- Lid of a light fader's case, 305 x 140 mm outside. x runs from the connector end, y from the centreline.
- M2.5 threads below it: side walls at x 8.5, 109.5, 210.5 and 293, y ±66.8; end plate at x 301.8, y 0 and ±58.3; inner ledge at x 207.5 and 220.3, y ±56.5.
- A 33 x 27 mm light beam passes at x 268.5, y 0. A glass frame hangs inside on M2.5 threads, 24.5 mm (x) and 15.5 mm (y) either side of the beam.
- A bracket lies flat on top. Its M3 screws go through to the ledge at x 215.5, y -11 and 29. Its M5 screws end in the lid at x 89.5, y -56 and 44, pulling up to 100 N each; nobody can hold a nut inside.
- An M3 earthing screw reaches the ledge at x 213.8, y -56.5.
- Parts bolted outside the walls stand flush against y ±70 and reach up beside the lid's edge.
- 25 a year.

The bracket has to lie flat, so no screw head may stand proud under it. The lid is 2.5 mm aluminium sheet: a countersink for M2.5 goes 1.35 mm deep and leaves over 1 mm beneath it. Nineteen such screws hold the lid and the glass frame.

For the M5 screws there are two 6.4 mm holes for self-clinching nuts, pressed in from inside, so no one needs to reach behind. The three M3 screws pass through plain 3.4 mm holes.

The window is 37 x 31 mm, which leaves 2 mm round the beam. The long edges stop 0.15 mm inside the walls' outer faces, so that the lid drops in between the parts bolted there.

Outline, window, holes and countersinks are all milled from the outer face in one set-up. Dark anodising follows, with the earth point masked.

The part in CadQuery (millimetres):

```python
"""Top cover."""

import cadquery as cq

CLEAR = {1.6: 1.8, 2: 2.4, 2.5: 2.9, 3: 3.4, 4: 4.5, 5: 5.5}
SUNK_HEAD = 2.24  # ISO 10642: head diameter over thread diameter
LENGTH = 305
WIDTH = 140
COVER_T, WALL_T = 2.5, 6.35
COVER_INSET, COVER_R = 0.15, 1  # the lid drops in between the parts bolted outside the walls
SIDE_Y = WIDTH / 2
SIDES = (-1, 1)  # near and far wall
SCREW_INSET = WALL_T / 2
RIM_Y, RIM_X = SIDE_Y - SCREW_INSET, LENGTH - SCREW_INSET
TAIL_SCREWS_X = (8.5, 109.5, 210.5)  # the middle one lies under the bracket
HEAD_SCREWS_X = (232, 293)  # the first is in the case's floor only, not in this lid
END_TOP_Y = (-58.3, 0, 58.3)
LEDGE_Y = 56.5
LEDGE_SCREWS = [(x, side * LEDGE_Y) for side in SIDES for x in (207.5, 220.3)]
BOND_SCREW = (213.8, -LEDGE_Y)
TOP_SCREWS = ([(x, side * RIM_Y) for side in SIDES for x in (*TAIL_SCREWS_X, HEAD_SCREWS_X[1])]
              + [(RIM_X, y) for y in END_TOP_Y] + LEDGE_SCREWS)
BEAM_X = 268.5
WINDOW = (37, 31, 3)  # length, width, corner radius
WINDOW_SCREWS = [(BEAM_X + a * 24.5, b * 15.5) for a in SIDES for b in SIDES]
BRACKET_Y = (-56, 44)
BRACKET_SCREWS = [(89.5, y) for y in BRACKET_Y]
CLINCH_HOLE = 6.4  # M5 self-clinching nut
UPRIGHT_X = 211
UPRIGHT_T = 9
UPRIGHT_SCREWS_Y = (-11, 29)
UPRIGHT_SCREWS = [(UPRIGHT_X + UPRIGHT_T / 2, y) for y in UPRIGHT_SCREWS_Y]

window = (
    cq.Workplane("XY", origin=(BEAM_X, 0, 0))
    .rect(WINDOW[0], WINDOW[1])
    .extrude(COVER_T)
    .edges("|Z")
    .fillet(WINDOW[2])
)

cover = (
    cq.Workplane("XY")
    .box(LENGTH, WIDTH - 2 * COVER_INSET, COVER_T, centered=(False, True, False))
    .edges("|Z")
    .fillet(COVER_R)
    .cut(window)
    .faces(">Z")
    .workplane(origin=(0, 0, COVER_T))
    .pushPoints(TOP_SCREWS + WINDOW_SCREWS)
    .cskHole(CLEAR[2.5], SUNK_HEAD * 2.5, 90)
    .pushPoints([BOND_SCREW, *UPRIGHT_SCREWS])
    .hole(CLEAR[3])
    .pushPoints(BRACKET_SCREWS)
    .hole(CLINCH_HOLE)
)

result = cover
```
